This piece carries the recovery winch on the rear wall of a tracked mower. The rope pulls 14.7 kN straight to the rear.

Datum: centre line and height of the drum's axis, seen from behind. The winch has four M8 threads at ±62 across and ±38 in height; the rope leaves 40 mm below the axis. The rear wall is 4 mm sheet, 622 mm wide between the chassis sides, whose outer faces are 628 mm apart. It reaches from 73 below to 78 above the axis, and a box beam backs it at drum height. It has M12 bolt holes at ±295 across, 42 below and 57 above, and two windows of 130 × 100 mm centred at ±165. The winch's screws come from the front, through 9 mm holes in the wall, and a 27 mm hole clears the gland.

A rope guide's bracket, 180 mm wide, joins the piece's rear face from 71 below upward. Two leads come through a gland with an M25 × 1.5 thread, 256 to the left at axis height. Mud and rain; 300 a year.

The pull acts 40 mm below the winch's middle, so the lower screws carry all of it: 14.7 / 4 = 3.68 kN each, plus 14.7 × 40 / 76 / 2 = 3.87 kN, together 7.55 kN. The piece must spread that over a thin wall with two windows in it.

I make it a flat plate over the full rear: 627 × 150 mm, laser-cut from 6 mm S355. It doubles the wall, closes the windows and reaches the M12 bolts near the stiff chassis sides. The stronger grade is for bending, which the floor, sides and beam share in a way no short sum settles; a pull test must prove it.

The holes are 9 mm for the winch and 13 mm for the wall. The gland screws straight into a tapped hole, where 6 mm gives four threads. The bracket is welded on before powder coating.

The part in FreeCAD (millimetres):

```python
"""Winch plate, seen from behind: x to the right, y up, z to the rear.

The origin lies on the centre line, 276 below the drum's axis, in the face that meets the rear wall.
"""

import FreeCAD as App
import Part
from FreeCAD import Vector

TUB_HALF = 314
TUB_Z = (200, 383)
TUB_T = 3
FLOOR = TUB_Z[0] + TUB_T
REAR_WALL_TOP = 354
WINCH, WINCH_PLATE_T, WINCH_PLATE_BOLTS = (640, 276), 6, [(s * 295, z) for s in (-1, 1) for z in (234, 333)]
WINCH_FEET = [(y, WINCH[1] + z) for y in (-62, 62) for z in (-38, 38)]  # the 124 x 76 pattern of small winches
GLAND = (-256, WINCH[1])
GLAND_D = 25
CLEAR = {3: 3.4, 4: 4.5, 6: 6.6, 8: 9, 10: 11, 12: 13}


def holes(points, d):
    """Gives the cylinders that cut round holes through the plate."""
    return [Part.makeCylinder(d / 2, WINCH_PLATE_T + 2, Vector(x, y, -1)) for x, y in points]


part = Part.makeBox(2 * TUB_HALF - 1, REAR_WALL_TOP - FLOOR - 1, WINCH_PLATE_T,
                    Vector(-TUB_HALF + 0.5, FLOOR + 1, 0))
corners = [e for e in part.Edges if abs(e.CenterOfMass.z - WINCH_PLATE_T / 2) < 0.01]
part = part.makeFillet(3, corners)
part = part.cut(holes(WINCH_PLATE_BOLTS, CLEAR[12])
                + holes(WINCH_FEET, CLEAR[8])
                + holes([GLAND], GLAND_D))

result = part
Part.show(result)
```
